Four C cells in the side of a robot's base keep its position counts alive, and this lid closes their compartment. The base has a flat raised pad, 102 mm wide and 84 high, with a 64 mm square opening in its middle and two M4 threads 84 mm apart on the horizontal centre line. Between pad and lid lie a gasket, the cell holder's rim and a contact plate, 5 mm in all when closed. The gasket is solid nitrile rubber, as large as the lid with a 64 mm square window, and is squeezed from 1.2 mm to 1; the rim and the contact plate are 2 mm ABS each. The cells' springs push outward, and the lid must press the gasket evenly enough to keep out a daily hose. A dealer opens it with a hex key to change the cells. Quantity: 400 a year.

With only two screws the lid itself must spread the pressure over the gasket, so stiffness decides the thickness. In 3 mm stainless, 100 N from the springs at the middle of the 84 mm span would bend it by only about 0.035 mm. But the gasket pushes far harder: to squeeze its 4050 mm2 of rubber by 0.2 mm takes at least 0.6 MPa, or 2.4 kN, and several times that where so wide and thin a strip can't bulge. Even 2.4 kN would bend a 3 mm lid's upper and lower edges, 41 mm from the screws' line, outward by about 0.3 mm, and the middle of the span by another 0.2 mm. This is more than the squeeze itself, so the gasket would lie almost loose at the middle of its upper and lower edges, where the hose could get in. So the lid is 6 mm thick. It bends an eighth as much under the same load, about 0.06 mm, which leaves about 0.14 mm of squeeze at the worst place; the springs take less than 0.005 mm of that. One risk stays open: the real load may be several times higher, and three times 2.4 kN would bend even this lid by about 0.19 mm, nearly the whole squeeze. The first base must therefore be hosed with its lid on before more are made. If it leaks, I propose a change of the brief's gasket to closed-cell EPDM sponge, 2 mm thick and squeezed to 1, with a 1 mm steel ring round each screw to stop the squeeze there. It would push with about 0.15 MPa, or 0.6 kN, and bend this lid by only about 0.02 mm. Stainless also survives where the paint gets chipped round the screws.

It is a flat laser-cut plate, 100 x 82 mm with 8 mm corners. That keeps its edge 1 mm inside the pad all round, so it doesn't overhang when the screws have taken up their play. There is no folded rim: it would stiffen the edges, but would hold dirt, so the plate's thickness does that work instead.

Two 4.5 mm holes, 84 mm apart, take M4 x 20 screws. These pass the lid and the 5 mm behind it, and reach 9 mm into the base's threads, which are 10.5 mm deep; M4 x 16 would reach only 5 mm. The lid needs no other features. The contact plate behind it is too soft to carry the springs' load across; it passes the load on to the lid, which takes it to the screws.

The model, in FreeCAD:

```python
"""Battery lid."""

import FreeCAD as App
import Part
from FreeCAD import Vector

LID_THICK = 6  # at 3 the gasket would bend it by more than its own squeeze
HATCH = 64
HATCH_PITCH = 84
HATCH_HOLES = [([(k * HATCH_PITCH / 2, 0) for k in (-1, 1)], 4.5)]

wide = HATCH_PITCH + 16
high = HATCH + 18
thick = LID_THICK

piece = Part.makeBox(wide, high, thick, Vector(-wide / 2, -high / 2, 0))
uprights = [
    e for e in piece.Edges
    if abs(e.BoundBox.ZLength - thick) < 1e-3
]
piece = piece.makeFillet(8, uprights)

for points, d in HATCH_HOLES:
    for x, y in points:
        piece = piece.cut(Part.makeCylinder(d / 2, thick + 2, Vector(x, y, -1)))

result = piece
Part.show(result)
```
